A motor shaft is held in a reducer's hub by squeezing the hub from outside. This part does the squeezing. The datum is the shaft axis, at the middle of the clamped length.

- Hub: neck 16.97 mm outside, 1.5 mm wall, slit on both sides from -6 to +5. It runs from -6 to a shoulder at +5.5. A 2.2 mm hole crosses the slit at zero.
- Shaft: 14 mm, plain.
- Torque to hold: 2.8 N m, and 8.4 in an emergency stop.
- The surrounding bore is 40 mm across.
- A 4 mm hexagon key enters from one side, square to the axis, 12 mm off centre at zero height.
- When slack, it must neither slide off nor turn on the hub.
- It spins at up to 6,000 rpm, so it must be balanced.
- 1,200 a year.

The key's line, 12 mm off centre, fixes where the screw goes, and a 4 mm key means an M5 socket head. The ring is turned from 42CrMo4, 34 mm outside and 11 mm wide, with a 17 mm bore and one 1.5 mm slit. The screw crosses that slit and threads into the far side. Its head sits in a 9 mm counterbore and sweeps 38.2 mm, inside the 40 mm bore. I estimate that the clamp slips at about 26 N m, still to be tested, against the 8.4 needed.

Opposite the slit, a 2 mm hole holds a spring pin that reaches into the hub's cross hole. It keeps the slack ring in place and its screw at the key's height.

Two cuts restore balance: a flat 15.3 mm from the axis offsets the slit, and a 3.9 mm hole offsets the counterbore. The ring is blackened.

CAD program (CadQuery, mm):

```python
"""Clamp ring."""

import math
import cadquery as cq

LEAD_IN = 0.5  # chamfer on the ring's four rims
CLEARANCE = {3: 3.4, 4: 4.5, 5: 5.5}  # ISO 273 medium holes
CLAMP_OFFSET = 12
HUB_NECK_D = 17
CLAMP_D, CLAMP_W, CLAMP_SLIT_W = 34, 11, 1.5
CLAMP_SCREW = 5
CLAMP_CBORE_D, CLAMP_SEAT = 9, 5  # the seat is measured from the slit's middle
CLAMP_FLAT = 15.3  # from the axis: balances the slit
CLAMP_PIN_D = 2
BALANCE_D, BALANCE_PCD, BALANCE_ANGLE = 3.9, 25.5, 39  # a hole that balances the counterbore


def polar(radius, angle):
    return radius * math.cos(math.radians(angle)), radius * math.sin(math.radians(angle))


BALANCE_PLACE = polar(BALANCE_PCD / 2, BALANCE_ANGLE)

ring = (
    cq.Workplane("XY")
    .circle(CLAMP_D / 2)
    .circle(HUB_NECK_D / 2)
    .extrude(CLAMP_W / 2, both=True)
    .edges("%CIRCLE")
    .chamfer(LEAD_IN)
)
ring = ring.cut(cq.Workplane("XY").box(CLAMP_SLIT_W, CLAMP_D, CLAMP_W).translate((0, -CLAMP_D / 2, 0)))

for d, start, way in ((CLAMP_SCREW, 0, 1), (CLEARANCE[CLAMP_SCREW], 0, -1), (CLAMP_CBORE_D, -CLAMP_SEAT, -1)):
    ring = ring.cut(
        cq.Workplane("YZ", origin=(start, -CLAMP_OFFSET, 0)).circle(d / 2).extrude(way * CLAMP_D)
    )

ring = ring.cut(cq.Workplane("XY").box(CLAMP_D, CLAMP_D, CLAMP_W).translate((0, CLAMP_FLAT + CLAMP_D / 2, 0)))
ring = ring.cut(cq.Workplane("XZ").circle(CLAMP_PIN_D / 2).extrude(-CLAMP_D))
ring = (
    ring.faces(">Z")
    .workplane(origin=(0, 0, 0))
    .pushPoints([BALANCE_PLACE])
    .hole(BALANCE_D)
)

result = ring
```
